A camera ball of about 100 g tilts between two arms. On one side its cables must leave through the pivot itself, and this is that pivot.

Datum: the arm's outer face on the tilt axis, z toward the ball.
- Arm: plastic, 3.4 mm thick, with a 12 mm hole and a 1.3 mm pilot for a 1.7 mm self-tapping screw, 10.5 mm above the axis.
- Ball: cheek from z 4.7 to 6.5, with a 10.2 mm hole. It tilts 30 degrees down and 60 up, and rests on the pivot's upper side.
- Two cables, 2 and 1.8 mm thick, already carry plugs of 8 × 3.2 mm. They turn down just outside the arm.
- The pivot goes in from outside, after the ball is in place and the cables are through the holes.
- No more than 3 mm may stand outside the arm.
- Runs dry. 1,000 a year.

The plugs measure 8.6 mm across their corners. A bore that passes them would leave a 10 mm journal less than 0.7 mm of wall, so the cables can't be threaded through. I slit the bush along its length, 2.4 mm wide, and lay them in from the side. The slit faces sideways, with the ear on top. The ball hangs on the upper side, so the journal loses nothing where it bears.

Facing down, the slit would spare the upper side too, but it would lie right under the cables where they turn down, and it's wider than either of them. A cable could drop in, bend over the bare edge of the arm's hole and rub on the ball's hole at every tilt. With the slit at the side, the bore's floor is whole, and both cables have room on it next to each other, below the slit.

Acetal slides dry against the ball's plastic, and moulding makes the slit and the bore together. The bore narrows at 3.5 degrees, from 8.2 mm to about 7.2, which lets the mould shut along the slit. It still has room for both cables. At the flange it opens to 10 mm, so they bend down over a slope.

Outside, a seat of just under 12 mm fills the arm's hole, and a 10 mm journal runs on to z 8.5, 2 mm past the ball's cheek. The 1.5 mm flange has one ear for the screw, which also keeps the slit from turning.

CAD program (build123d, mm):

```python
"""Trunnion bush. Slit at the side, between the load above and the leads' bend below, so that the ball's leads are laid in with their plugs on."""

import math
from build123d import *

yoke_face = 30.2
ball_half_w = 25.5
trunnion_d, trunnion_seat, trunnion_ear, trunnion_flange, bush_slit = 10, 12, 10.5, 1.5, 2.4
trunnion_flange_r = 8
bush_l = 8.5
bush_mouth_r, bush_draft = 4.1, 3.5  # the mould shuts on the bore's taper, along the slit


def outline(points, on=Plane.XZ):
    """A closed outline on a plane; a third number rounds that corner."""
    with BuildSketch() as sketch:
        Polygon(*[p[:2] for p in points], align=None)
        for u, v, radius in (p for p in points if len(p) == 3):
            fillet(sketch.vertices().sort_by_distance((u, v, 0))[0], radius)
    return on * sketch.sketch


def trunnion(length):
    """An eared flange at z = 0, a seat for the yoke, and a journal for the ball."""
    step = yoke_face - ball_half_w - 0.15
    with BuildPart() as part:
        with BuildSketch():
            Circle(trunnion_flange_r)
            with Locations((trunnion_ear / 2, 0)):
                SlotCenterToCenter(trunnion_ear, 6.4)
            with Locations((trunnion_ear, 0)):
                Circle(0.95, mode=Mode.SUBTRACT)
        extrude(amount=-trunnion_flange)
        revolve(outline([(0, 0), (trunnion_seat / 2 - 0.08, 0), (trunnion_seat / 2 - 0.13, step), (trunnion_d / 2, step), (trunnion_d / 2 - 0.015 * (length - step), length - 0.4),
                         (trunnion_d / 2 - 0.4 - 0.015 * (length - step), length), (0, length)]), Axis.Z)
    return part.part


def bush_bore():
    with BuildPart() as part:
        revolve(outline([(0, -trunnion_flange), (5, -trunnion_flange), (bush_mouth_r, 0), (bush_mouth_r - bush_l * math.tan(math.radians(bush_draft)), bush_l), (0, bush_l)]), Axis.Z)
    return part.part


with BuildPart() as part:
    add(trunnion(bush_l))
    add(bush_bore(), mode=Mode.SUBTRACT)
    with BuildSketch(Plane.XY.offset(-trunnion_flange)):
        Rectangle(bush_slit, trunnion_flange_r + 1, align=(Align.CENTER, Align.MAX))  # x points up, toward the ear
    extrude(amount=trunnion_flange + bush_l, taper=-1, mode=Mode.SUBTRACT)

result = part.part
```
